- Stiffens a 10 mm deck plate across its width, between two side beams whose inner faces are 800 mm apart.
- At two of the three places it also backs a pair of lifting lugs, 20 mm thick, 329 mm to each side of the middle.
- Load at each pair of lugs: 14.7 kN, spread over the deck's 920 mm width.
- A sensor lead, 4 mm thick, must cross it 250 mm from the middle, 25 mm below the plate.
- When the deck is down, a handle comes within 66 mm of the plate's underside.
- Indoor use.
- 36 a year.

Between the lugs the spread load bends the deck by 14.7/2 × (329 − 230) = 0.73 kN m. A flat bar 50 mm high and 15 mm thick carries that alone at 728,000/6,250 = 116 MPa in S355. The deck plate welded to its top edge lowers this further.

The height of 50 mm leaves 16 mm over the handle. The length of 800 mm fits between the beams, and the ends are welded to them. The full 50 mm height also gives each lug a face to be welded against, so the lug cannot fold over.

I laser-cut it flat, with one 17 mm hole at mid-height for the lead. That is well away from the lower edge, where the bending stress is highest. All three ribs are alike, although the middle one has no lugs.

CAD program (FreeCAD, mm):

```python
"""Deck rib."""

import FreeCAD as App
import Part
from FreeCAD import Vector

DECK_HALF = 460
BEAM_W = 60
RIB_T = 15
RIB_H = 50
RIB_HOLE = -250

rib = Part.makeBox(2 * (DECK_HALF - BEAM_W), RIB_T, RIB_H,
                   Vector(BEAM_W - DECK_HALF, 0, -RIB_H))

# sensor cable
hole = Part.makeCylinder(17 / 2, RIB_T + 2, Vector(RIB_HOLE, -1, -RIB_H / 2), Vector(0, 1, 0))
rib = rib.cut(hole)

result = rib
Part.show(result)
```
